One track for a small indoor robot of about 0.44 kg. Places are in mm from the sprocket's axis, x forward.

- Sprocket at (0, 0) and idler at (149.6, 0): twelve teeth each, in two rows 6.1 to 7.7 either side of the middle. Sprocket tips at radius 11.9. Carrying rings of radius 10.4 lie 1.4 to 2.7 from the middle.
- Four road wheels, 22.4 across, 35 apart from x 22.1, axles 16.6 lower. Each has a middle groove 3.2 wide and 3.7 deep.
- The wheels can rise 7.2 together, which shortens the path of about 380 by some 7.6. There is no tensioner, and the track must stay on.
- Screw heads stand 8.7 inboard of the middle.
- Pull: 9.1 N at worst.
- It should grip smooth floors, and be replaceable by hand.
- 100,000 a year.

With no tensioner, the track itself has to take up the slack. A closed loop of natural rubber, moulded 2 % short, is stretched on by hand and gives back about 7.6 mm when the wheels rise. I expect a tension of about 1.3 N, to be measured.

The worst pull asks for more than that. At the same stiffness, 9.1 N stretches the taut run by some 14 %, far beyond the 2 % in hand, so the other run goes slack and the track can jump teeth or come off. On the floor it slips first, at about 2.2 N with half the robot's weight and a friction of 1, so only a jammed track sees 9.1 N. But 2.2 N is still 3.4 % of stretch. In reverse it pulls on the loop over the top and round the front, some 280 mm with half of the ground run, and draws out over 9 mm against the 7.6 in hand, so the run behind the wheels goes slack. With all wheels up, nothing is in hand. That the track stays on is not shown in a jam, nor in reverse at full grip: before the mould is cut, stall the motor against a held track, both ways, and drive backwards until the track slips, on a floor with good grip and over bumps. If it comes off, the motor's current has to be limited.

The loop has 66 links, which makes 5.76 a link when fitted and matches twelve teeth at a pitch radius of 11. The band is 1.2 thick and 11.8 wide. Cross slots at each hinge help it bend round the end wheels.

Blocks along both edges, 4.2 long, leave gaps for the teeth and take the drive. In the middle, each link has a lug 2.4 wide and 2 high, which runs in the wheels' grooves and keeps the track from walking off sideways.

Two rows of pads stand 1 mm proud of the band for grip. The whole track is 16 wide and passes the screw heads by 0.7. It is moulded in its running outline, round a core that forms the lugs.

The part in CadQuery (millimetres):

```python
"""Track. x points forward, y up and z across from the middle.

The origin lies 73.6 ahead of the fitted sprocket's axis and 30 below it. The pitch line is drawn as moulded, 2 % smaller about that origin.
"""

import math
import cadquery as cq

RIGHT, LEFT = -1, 1
SIDES = (RIGHT, LEFT)
WHEEL_D = 22.4
WHEEL_PITCH = 35
WHEELS = 4
IDLER_X, SPROCKET_X, END_Z = 76, -73.6, 30
LINKS, PITCH_R, BOW_R = 66, 11, 2000
STRETCH = 0.02
BAND_IN, BAND_OUT, BAND_W, TRACK_W = -0.6, 0.6, 11.8, 16
PAD_L, PAD_W, PAD_GAP, PAD_TOP = 3.9, 4.8, 1.1, 1.6
SLOT_W, SLOT_L, SLOT_AT = 1.1, 4.2, 2.85
CONNECTOR_L, CONNECTOR_H, CONNECTOR_W, CONNECTOR_AT, CONNECTOR_MID = 4.2, 1.6, 2.3, 6.35, 0.2
TRACK_PIN_D, TRACK_PIN_AT, BRIDGE_L, BRIDGE_W = 1, 1.35, 3, 1.3
GUIDE_FOOT, GUIDE_TIP, GUIDE_H, GUIDE_W = 2.8, 1.4, 2, 2.4
ARM_L = 16
DROOP = 14
FIRST_PIVOT_X = 38  # the rearmost wheel stays clear of the sprocket's teeth at full bump
WHEEL_Z = WHEEL_D / 2 + PAD_TOP - BAND_IN
PIVOT_X = [FIRST_PIVOT_X - k * WHEEL_PITCH for k in range(WHEELS)]
WHEEL_X = [x + ARM_L * math.cos(math.radians(DROOP)) for x in PIVOT_X]


def polar(r, angle, about=(0, 0)):
    return about[0] + r * math.cos(math.radians(angle)), about[1] + r * math.sin(math.radians(angle))


def bearing(a, b):
    return math.degrees(math.atan2(b[1] - a[1], b[0] - a[0]))


def block(x0, x1, y0, y1, z0, z1):
    middle = ((x0 + x1) / 2, (y0 + y1) / 2, (z0 + z1) / 2)
    return cq.Workplane("XY", origin=middle).box(abs(x1 - x0), abs(y1 - y0), abs(z1 - z0))


def fitted_arcs():
    """The pitch line round the wheels: arcs as (centre, radius, from, to), anticlockwise as seen from the right; straights join them."""
    idler, sprocket, first, last = (IDLER_X, END_Z), (SPROCKET_X, END_Z), (WHEEL_X[0], WHEEL_Z), (WHEEL_X[-1], WHEEL_Z)
    r = WHEEL_D / 2 - BAND_IN
    bow = math.degrees(math.asin((IDLER_X - SPROCKET_X) / 2 / (BOW_R - PITCH_R)))
    rear = bearing(sprocket, last) + 360 - math.degrees(math.acos((PITCH_R - r) / math.dist(sprocket, last)))
    front = bearing(first, idler) - math.degrees(math.acos((r - PITCH_R) / math.dist(first, idler)))
    return [(idler, PITCH_R, front, 90 - bow), (polar(PITCH_R - BOW_R, 90 - bow, idler), BOW_R, 90 - bow, 90 + bow),
            (sprocket, PITCH_R, 90 + bow, rear), (last, r, rear, 270), (first, r, -90, front)]


def as_moulded(*sizes):
    return tuple(size * (1 - STRETCH) for size in sizes)


def track_arcs():  # moulded in its running outline and not as a round hoop; on the straights the tension flattens most of each bend
    """The pitch line of the loop as it leaves the mould."""
    return [(as_moulded(*centre), *as_moulded(r), a0, a1) for centre, r, a0, a1 in fitted_arcs()]


def track_loop(out, width):
    """The solid inside the line that runs so far outside the pitch line."""
    arcs = [[polar(r + out, a, centre) for a in (a0, (a0 + a1) / 2, a1)] for centre, r, a0, a1 in track_arcs()]
    end = arcs[0][0]
    loop = cq.Workplane("XY", origin=(0, 0, -width / 2)).moveTo(*end)
    for start, middle, following in arcs:
        if math.dist(end, start) > 0.01:
            loop = loop.lineTo(*start)
        loop = loop.threePointArc(middle, following)
        end = following
    return loop.close().extrude(width)


def track_places(phase):
    """A place for each link on the pitch line, y pointing outward: pads at phase 0, hinges at 0.5."""
    arcs, runs = track_arcs(), []
    for (centre, r, a0, a1), following in zip(arcs, arcs[1:] + arcs[:1]):
        runs.append((centre, r, a0, r * math.radians(a1 - a0), math.dist(polar(r, a1, centre), polar(following[1], following[2], following[0]))))
    pitch, places = sum(run[3] + run[4] for run in runs) / LINKS, []
    s = phase * pitch
    for centre, r, a0, curved, straight in runs:
        while s < curved + straight - 1e-6:
            angle = a0 + math.degrees(min(s, curved) / r)
            x, y = polar(max(s - curved, 0), angle + 90, polar(r, angle, centre))
            places.append(cq.Location(cq.Vector(x, y, 0), cq.Vector(0, 0, 1), angle - 90))
            s += pitch
        s -= curved + straight
    return places


guide = [(-GUIDE_FOOT / 2, BAND_IN + 0.3), (-GUIDE_TIP / 2, BAND_IN - GUIDE_H), (GUIDE_TIP / 2, BAND_IN - GUIDE_H), (GUIDE_FOOT / 2, BAND_IN + 0.3)]
shoe = cq.Workplane("XY", origin=(0, 0, -GUIDE_W / 2)).polyline(guide).close().extrude(GUIDE_W)
for side in SIDES:
    shoe = shoe.union(block(-PAD_L / 2, PAD_L / 2, 0, PAD_TOP, side * PAD_GAP / 2, side * (PAD_GAP / 2 + PAD_W)))

hinge = block(-BRIDGE_L / 2, BRIDGE_L / 2, 0.1, PAD_TOP - 0.3, -BRIDGE_W / 2, BRIDGE_W / 2)
for side in SIDES:
    connector = (
        cq.Workplane("XY", origin=(0, CONNECTOR_MID, side * CONNECTOR_AT - CONNECTOR_W / 2))
        .slot2D(CONNECTOR_L, CONNECTOR_H)
        .extrude(CONNECTOR_W)
    )
    pins = (
        cq.Workplane("XY", origin=(0, CONNECTOR_MID, side * (TRACK_W / 2 - 0.5) - 0.5))
        .pushPoints([(-TRACK_PIN_AT, 0), (TRACK_PIN_AT, 0)])
        .circle(TRACK_PIN_D / 2)
        .extrude(1)
    )
    hinge = hinge.union(connector.union(pins))

slots = (
    cq.Workplane("XZ", origin=(0, 1, 0))
    .pushPoints([(0, -SLOT_AT), (0, SLOT_AT)])
    .slot2D(SLOT_L, SLOT_W, 90)
    .extrude(2)
)

band = track_loop(BAND_OUT, BAND_W).cut(track_loop(BAND_IN, 2 * BAND_W))
track = band.val().cut(*[solid.moved(place) for place in track_places(0.5) for solid in slots.solids().vals()])
track = track.fuse(*[solid.moved(place) for phase, link in ((0, shoe), (0.5, hinge)) for place in track_places(phase) for solid in link.solids().vals()])

result = cq.Workplane(obj=track)
```
